We need the upper housing of a small servo: it closes the gearbox, holds the servo in the model and stops the output at ±96 deg. Heights are from the servo's base; x is from its middle.

- Middle case: joint at z = 16.6, outline 36 x 15.8 mm. Four 1.7 mm thread-forming screws at x ±16, y ±5.9 reach z = 20.9. A lip, 33.9 x 13.7 mm outside and broken at the screws, rises to z = 17.6.
- Mounting face at z = 19.6; grommet seats of 4.2 mm on 43 x 7.6 mm, open to the ends by 2.5 mm.
- Output bearing: 9 x 3 mm, x = 6.5, from z = 27.6, 120 N radial. A 7.6 mm horn hub enters above it, down to z = 30.9.
- Output wheel: 13.3 mm across, to z = 25. Its stop lug, on the +x side at mid-travel, 24 deg wide and 6.3 mm in radius, reaches z = 26.8; 0.39 N m.
- Gear pins: 1.48 mm at x = -2.1 and 1.18 mm at x = -8.7, tops at z = 28.7. Gears end at z = 27.3; the top one, at x = -2.1, is 10.9 mm across and 2 mm thick.
- Pushrod: 54 N sideways at z = 35.8.
- Label: 7.2 x 11.8 x 0.15 mm, on the roof at x = -7.3.

Dusty outdoor use; 30,000 a year.

The pushrod load enters at the bearing and leaves at the grommets, so I put the bearing seat and the tabs in one piece: PA6-GF30, injection moulded.

The tabs are 1.9 mm thick. The load acts 16.2 mm above the mounting face, which puts 54 x 16.2 / (2 x 7.6) = 58 N on each grommet and about 45 MPa at the tab root.

The bearing stands partly above the 29 mm roof, so a turret rises to z = 31.4 with about 1 mm of wall round it. The outer ring is pressed in 0.06 mm tight from below, against a lip.

Two 2 mm ribs, tied to roof and walls, stop the lug. Their faces are radial, so contact is flat: 390 / 5.5 = 71 N on 1.6 x 1.5 mm, or 30 MPa.

The pins sit in blind holes, which also shut them in. The screws cut 4.3 mm deep into corner posts. The skirt below the tabs fits over a lip on the middle case and keeps dust from a straight path.

CAD program (FreeCAD, mm):

```python
"""Top cover."""

import math
import FreeCAD as App
import Part
from FreeCAD import Vector

LENGTH, WIDTH, CORNER_R = 36, 15.8, 1  # at the tabs' underside, where the case is widest
DRAFT = 0.6
WALL, FLOOR, RIB = 1.0, 1.1, 0.9
HIGH_SEAM_Z = 16.6
SEAM_BREAK = 0.15
END_X, END_Z, CHEEK_X, CHEEK_Z, CHEEK_STEP, CHEEK_R = 16.6, 25.3, 9.3, 28.3, 0.6, 0.55
ROOF_Z, ROOF_X, ROOF_W, ROOF_R, NOSE_ANGLE = 29, 14.2, 13.4, 0.2, 27
PLINTH_Z, PLINTH_L = 29.5, 8.4  # the raised frame round the label
TAB_Z, TAB_T, TAB_SPAN, TAB_W, TAB_R, ROOT_R = 19.6, 1.9, 49, 14.8, 0.8, 0.3
MOUNT_X, MOUNT_Y, MOUNT_D, MOUNT_SLOT = 43, 7.6, 4.2, 2.5  # hole pattern for servo grommets
LABEL_X, LABEL_L, LABEL_W, LABEL_R, LABEL_T, LABEL_MARGIN = -7.3, 7.2, 11.8, 0.5, 0.15, 0.15
SCREW_X, SCREW_Y, POST_R = 16, 5.9, 1.75
FINE_M, COARSE_M = 0.3, 0.4
MOTOR_TEETH, FIRST_WHEEL_TEETH = 8, 36
THIRD_PINION_TEETH, OUTPUT_TEETH = 11, 32  # the coarse stage
OUTPUT_X = 6.5
CENTRE_X = OUTPUT_X - COARSE_M * (THIRD_PINION_TEETH + OUTPUT_TEETH) / 2
MOTOR_X = CENTRE_X - FINE_M * (MOTOR_TEETH + FIRST_WHEEL_TEETH) / 2  # three stages share this distance: the end pin stands over the motor
THIRD_FACE = 2.0
CENTRE_BORE, END_BORE, PIN_PLAY = 1.5, 1.2, 0.02  # the gears' bores, and how much smaller their pins are
CENTRE_PIN_D, END_PIN_D = CENTRE_BORE - PIN_PLAY, END_BORE - PIN_PLAY  # the pins are pushed into blind holes, and shut in by the cover
END_LAND_D = 2.1
LAND_H = 0.2
EDGE, LEAD_IN = 0.1, 0.3
TRAIN_TOP_Z = 27.3
PIN_TOP_Z = 28.7
PIN_BOSS_D = 3.3
END_FLOAT = 0.15
THIRD_WHEEL_Z = TRAIN_TOP_Z - THIRD_FACE
BEARING_D = 9
BEARING_W = 3
SEAT_BOSS_D = 11
HIGH_LIP_D = 8.1
SEAT_GRIP = 0.06  # the outer rings are pressed in, and bear all round
HIGH_BEARING_Z = 27.6
TURRET_Z = 31.4
TRAVEL, OVERTRAVEL = 90, 6  # commanded each way, and from there on to the hard stop
LUG_ANGLE = 24
STOP_RIB_T = 2
PILOT_D = 1.45
CLEAR_D = 1.9
SLOPE = math.tan(math.radians(DRAFT))
CORNERS = [(sx * SCREW_X, sy * SCREW_Y) for sx in (-1, 1) for sy in (-1, 1)]


def inset_at(z):
    """How far the draft draws the case in at height z."""
    return abs(z - TAB_Z) * SLOPE


def rounded_outline(length, width, radius, centre):
    """A level rectangle with round corners."""
    dx, dy = length / 2 - radius, width / 2 - radius
    arcs = [
        Part.makeCircle(radius, centre + Vector(sx * dx, sy * dy, 0), Vector(0, 0, 1), start, start + 90)
        for sx, sy, start in ((1, 1, 0), (-1, 1, 90), (-1, -1, 180), (1, -1, 270))
    ]
    edges = []
    for i in range(4):
        edges.append(Part.makeLine(arcs[i - 1].Vertexes[-1].Point, arcs[i].Vertexes[0].Point))
        edges.append(arcs[i])
    return Part.Wire(edges)


def rounded_block(length, width, radius, centre, height):
    """An upright block with round corners, from the centre of its base."""
    return Part.Face(rounded_outline(length, width, radius, centre)).extrude(Vector(0, 0, height))


def drafted_block(length, width, radius, centre, height, slope=SLOPE):
    """The same, drawn in by the draft; a negative height goes down."""
    inset = abs(height) * slope
    return Part.makeLoft([
        rounded_outline(length, width, radius, centre),
        rounded_outline(length - 2 * inset, width - 2 * inset, radius - inset, centre + Vector(0, 0, height)),
    ], True, True)


def drafted_bar(width, z, height):
    """A bar along the case with drafted sides."""
    low, high = width / 2, width / 2 - height * SLOPE
    points = [Vector(-LENGTH / 2, y, h) for y, h in ((-low, z), (low, z), (high, z + height), (-high, z + height))]
    return Part.Face(Part.makePolygon(points + points[:1])).extrude(Vector(LENGTH, 0, 0))


def across(points):
    """A side view, carried right across the case."""
    points = [Vector(x, -WIDTH, z) for x, z in points]
    return Part.Face(Part.makePolygon(points + points[:1])).extrude(Vector(0, 2 * WIDTH, 0))


def side_view(*points):
    """A side view, symmetric about x = 0, from its corners at +x, listed upward."""
    return across(list(points) + [(-x, z) for x, z in reversed(points)])


def under_cheeks(drop):
    """All that lies under the sloping shoulders, lowered by drop, with the step at the motor's end."""
    end, top = END_Z - drop, CHEEK_Z - drop
    return across([
        (LENGTH, 0), (LENGTH, end), (END_X, end), (CHEEK_X, top),
        (drop - CHEEK_X, top), (drop - CHEEK_X, top - CHEEK_STEP),
        (-CHEEK_X, top - CHEEK_STEP), (-END_X, end), (-LENGTH, end), (-LENGTH, 0),
    ])


def shoulders(step=0):
    """The cover above its tabs, without the gear housing; the top of the shoulders lies lower by step."""
    body = drafted_block(LENGTH, WIDTH, CORNER_R, Vector(0, 0, TAB_Z), ROOF_Z - TAB_Z)
    body = body.common(side_view((LENGTH, 0), (LENGTH, END_Z), (END_X, END_Z), (CHEEK_X, CHEEK_Z - step)))
    return body.makeFillet(CHEEK_R, [
        e for e in body.Edges
        if e.BoundBox.ZMin > END_Z - 0.1 and (abs(e.CenterOfMass.y) > 1 or abs(e.CenterOfMass.x) > END_X + 0.5)
    ])


def roof_view(drop):
    """The raised gear housing, with a steep nose at each end, drawn in by drop."""
    foot = ROOF_X + (ROOF_Z - END_Z + 1) * math.tan(math.radians(NOSE_ANGLE))
    return side_view((foot - drop, END_Z - 1 - drop / 4), (ROOF_X - drop * 2 / 3, ROOF_Z - drop))


COVER_INSET = inset_at(HIGH_SEAM_Z) + WALL - 0.08  # inside of the top cover at its rim
PIN_SEAT_Z = TRAIN_TOP_Z + END_FLOAT  # mouth of the pins' seats in the cover

room = drafted_block(LENGTH - 2 * COVER_INSET, WIDTH - 2 * COVER_INSET, CORNER_R, Vector(0, 0, HIGH_SEAM_Z), ROOF_Z - HIGH_SEAM_Z)
room = room.common(under_cheeks(FLOOR))
housing = drafted_bar(ROOF_W - 2 * FLOOR, END_Z - 2, ROOF_Z - END_Z + 2).common(roof_view(FLOOR))
room = room.fuse(housing).removeSplitter()
# screw posts, bearing boss and pin bosses
for x, y in CORNERS:
    # each pad reaches from outside the case to a round about the screw
    centre = Vector(x + math.copysign(POST_R, x), y + math.copysign(POST_R, y), HIGH_SEAM_Z)
    room = room.cut(drafted_block(4 * POST_R, 4 * POST_R, POST_R, centre, ROOF_Z - HIGH_SEAM_Z, -SLOPE))
room = room.cut(Part.makeCylinder(ROOF_W / 2 - RIB, BEARING_W, Vector(OUTPUT_X, 0, HIGH_BEARING_Z)))
room = room.cut(Part.makeCylinder(PIN_BOSS_D / 2, FLOOR, Vector(CENTRE_X, 0, PIN_SEAT_Z)))
room = room.cut(Part.makeCylinder(PIN_BOSS_D / 2, FLOOR, Vector(MOTOR_X, 0, PIN_SEAT_Z + LAND_H)))
room = room.cut(Part.makeCylinder(END_LAND_D / 2, LAND_H, Vector(MOTOR_X, 0, PIN_SEAT_Z)))
# two stop ribs, tied to roof and walls; the lug meets their radial faces flat
for side in (-1, 1):
    rib = rounded_block(
        WIDTH / 4, STOP_RIB_T, EDGE,
        Vector(BEARING_D / 2 + 2 * EDGE + WIDTH / 8, side * STOP_RIB_T / 2, THIRD_WHEEL_Z),
        ROOF_Z - THIRD_WHEEL_Z,
    )
    rib.Placement = App.Placement(
        Vector(OUTPUT_X, 0, 0), App.Rotation(Vector(0, 0, 1), side * (TRAVEL + OVERTRAVEL + LUG_ANGLE / 2))
    )
    room = room.cut(rib)
room = room.removeSplitter()

cover = shoulders().common(Part.makeBox(LENGTH, 2 * WIDTH, ROOF_Z, Vector(-CHEEK_X, -WIDTH, 0)))
cover = cover.fuse(shoulders(CHEEK_STEP)).removeSplitter()
skirt = drafted_block(LENGTH, WIDTH, CORNER_R, Vector(0, 0, TAB_Z), HIGH_SEAM_Z - TAB_Z)
skirt = skirt.makeChamfer(SEAM_BREAK, [e for e in skirt.Edges if e.BoundBox.ZMax < HIGH_SEAM_Z + 0.01])
cover = cover.fuse(skirt).removeSplitter()

roof = drafted_bar(ROOF_W, END_Z - 1, ROOF_Z - END_Z + 2).common(roof_view(0))
roof = roof.makeFillet(ROOF_R, [e for e in roof.Edges if e.CenterOfMass.z > END_Z and abs(e.CenterOfMass.y) > 1])
cover = cover.fuse(roof).removeSplitter()

# the label's plinth, flush with the sides of the gear housing
plinth = drafted_bar(ROOF_W, END_Z - 1, PLINTH_Z - END_Z + 1).common(
    Part.makeBox(PLINTH_L, WIDTH, PLINTH_Z - CHEEK_Z, Vector(LABEL_X - PLINTH_L / 2, -WIDTH / 2, CHEEK_Z))
)
cover = cover.fuse(plinth).removeSplitter()
# it runs on over the centre pin
cover = cover.fuse(Part.makeCylinder(PIN_BOSS_D / 2, PLINTH_Z - ROOF_Z, Vector(CENTRE_X, 0, ROOF_Z))).removeSplitter()

tabs = rounded_block(TAB_SPAN, TAB_W, TAB_R, Vector(0, 0, TAB_Z), TAB_T)
slot_l = TAB_SPAN - MOUNT_X
for sx in (-1, 1):
    for sy in (-1, 1):
        y = sy * MOUNT_Y / 2
        tabs = tabs.cut(Part.makeCylinder(MOUNT_D / 2, TAB_T, Vector(sx * MOUNT_X / 2, y, TAB_Z)))
        tabs = tabs.cut(Part.makeBox(
            slot_l, MOUNT_SLOT, TAB_T, Vector(sx * TAB_SPAN / 2 - slot_l / 2, y - MOUNT_SLOT / 2, TAB_Z)
        ))
tabs = tabs.makeFillet(LEAD_IN, [
    e for e in tabs.Edges
    if e.BoundBox.ZLength > TAB_T / 2
    and abs(abs(abs(e.CenterOfMass.y) - MOUNT_Y / 2) - MOUNT_SLOT / 2) < 0.01
])
cover = cover.fuse(tabs).removeSplitter()

# a small round at the root of each tab
for side in (-1, 1):
    x, z = side * (LENGTH / 2 - inset_at(TAB_Z + TAB_T + ROOT_R)), TAB_Z + TAB_T
    y = CORNER_R - WIDTH / 2
    inner, outer = x - side * ROOT_R, x + side * ROOT_R
    start, end = Vector(x, y, z + ROOT_R), Vector(outer, y, z)
    middle = Vector(outer - side * ROOT_R * math.sqrt(0.5), y, z + ROOT_R - ROOT_R * math.sqrt(0.5))
    arc = Part.Arc(start, middle, end).toShape()
    rest = Part.makePolygon([
        end, Vector(outer, y, z - ROOT_R), Vector(inner, y, z - ROOT_R), Vector(inner, y, z + ROOT_R), start
    ])
    root = Part.Face(Part.Wire([arc] + rest.Edges)).extrude(Vector(0, WIDTH - 2 * CORNER_R, 0))
    cover = cover.fuse(root).removeSplitter()

# bearing turret under the horn
turret = Part.makeCone(SEAT_BOSS_D / 2 + 0.1, SEAT_BOSS_D / 2 - 0.05, TURRET_Z - ROOF_Z, Vector(OUTPUT_X, 0, ROOF_Z))
turret = turret.makeFillet(LEAD_IN, [e for e in turret.Edges if e.CenterOfMass.z > TURRET_Z - 0.01])
cover = cover.fuse(turret).removeSplitter()

cover = cover.cut(rounded_block(
    LABEL_L + 2 * LABEL_MARGIN, LABEL_W + 2 * LABEL_MARGIN, LABEL_R + LABEL_MARGIN,
    Vector(LABEL_X, 0, PLINTH_Z - LABEL_T), 1,
))
cover = cover.cut(room)

# bearing seat, pin seats and screw pilots
seat_r = (BEARING_D - SEAT_GRIP) / 2
mouth = Vector(OUTPUT_X, 0, HIGH_BEARING_Z)
cover = cover.cut(Part.makeCylinder(seat_r, BEARING_W, mouth))
cover = cover.cut(Part.makeCone(seat_r + 2 * EDGE, seat_r, LEAD_IN, mouth))
cover = cover.cut(Part.makeCylinder(HIGH_LIP_D / 2, TURRET_Z - HIGH_BEARING_Z, mouth))
for x, pin_d in ((CENTRE_X, CENTRE_PIN_D), (MOTOR_X, END_PIN_D)):
    mouth = Vector(x, 0, PIN_SEAT_Z)
    cover = cover.cut(Part.makeCylinder(pin_d / 2, PIN_TOP_Z + EDGE - PIN_SEAT_Z, mouth))
    cover = cover.cut(Part.makeCone(pin_d / 2 + EDGE, pin_d / 2, 2 * EDGE, mouth))
for x, y in CORNERS:
    mouth = Vector(x, y, HIGH_SEAM_Z)
    cover = cover.cut(Part.makeCone(PILOT_D / 2 + 0.02, PILOT_D / 2 - 0.05, END_Z - FLOOR - HIGH_SEAM_Z, mouth))
    cover = cover.cut(Part.makeCone(CLEAR_D / 2, PILOT_D / 2, LEAD_IN, mouth))

result = cover.removeSplitter()
Part.show(result)
```
